Where a 3.2 mm screened cable leaves a small stage, a fitting must anchor its jacket so that a 20 N pull doesn't reach the wires. It enters an M5.5 x 0.5 thread, 6 mm deep from the end face; another open bore begins 3.8 mm from the thread's axis, and cable and fitting may take up 20 mm outside the face. A heat-shrink sleeve, 9 mm before shrinking, goes over the joint, and the stage is wiped with alcohol. The order is for 200 a year.

The jacket is held by a crimp, which needs no room for a nut. The barrel is 4.8 mm outside with a 3.5 mm bore: the cable slides in past a small lead-in, and the 0.65 mm wall is thin enough to squeeze. Over 3 mm of length it is crimped to a 2.9 mm bore, 0.3 mm under the jacket's size. Whether that holds 20 N is to be tested.

304 is ductile enough to crimp and stands alcohol. The part is turned from bar, and two flats 6 mm apart are milled on the collar for a spanner. The collar is 6.8 mm across, so its 3.4 mm radius seats on the face without reaching the neighbouring bore. A 4.8 mm neck behind it gives the thread a run-out and lets the collar seat. The barrel ends 9 mm outside the face, which leaves room for the sleeve to run on over the cable.

The part in CadQuery (millimetres):

```python
"""Ferrule."""

import cadquery as cq

EDGE = 0.2
CHAMFER = 0.4
BARREL_D = 4.8
BARREL_L = 9
PORT_D, PORT_L, COLLAR_D, COLLAR_L, COLLAR_AF, NECK_D, NECK_L = 5.5, 6, 6.8, 1.5, 6, 4.8, 1.5  # M5.5 x 0.5
FERRULE_BORE, GRIP_D, CRIMP_D, CRIMP_Z, CRIMP_L = 3.5, 2.9, 4.4, 5.5, 3  # the jacket is squeezed to GRIP_D
crimped = True

# Its barrel is crimped on the cable, under the sleeve
ferrule = (
    cq.Workplane("XY", origin=(0, 0, -PORT_L))
    .circle(PORT_D / 2)
    .extrude(PORT_L - NECK_L)
    .faces(">Z")
    .workplane()
    .circle(NECK_D / 2)
    .extrude(NECK_L)
    .faces(">Z")
    .workplane()
    .circle(BARREL_D / 2)
    .extrude(BARREL_L)
)
ferrule = ferrule.faces("<Z").edges().chamfer(CHAMFER)
ferrule = ferrule.faces(">Z").edges().chamfer(EDGE)

collar = (
    cq.Workplane("XY")
    .circle(COLLAR_D / 2)
    .extrude(COLLAR_L)
    .intersect(
        cq.Workplane("XY").box(COLLAR_D + 1, COLLAR_AF, COLLAR_L, centered=(True, True, False))
    )
)
ferrule = (
    ferrule.union(collar)
    .faces(">Z")
    .workplane(origin=(0, 0, 0))
    .cskHole(FERRULE_BORE, FERRULE_BORE + 2 * EDGE, 90)
)

if crimped:
    crimp = cq.Workplane("XY", origin=(0, 0, CRIMP_Z - CRIMP_L / 2))
    ferrule = ferrule.cut(
        crimp.circle(BARREL_D / 2).circle(CRIMP_D / 2).extrude(CRIMP_L)
    ).union(
        crimp.circle(FERRULE_BORE / 2).circle(GRIP_D / 2).extrude(CRIMP_L)
    )

result = ferrule
```
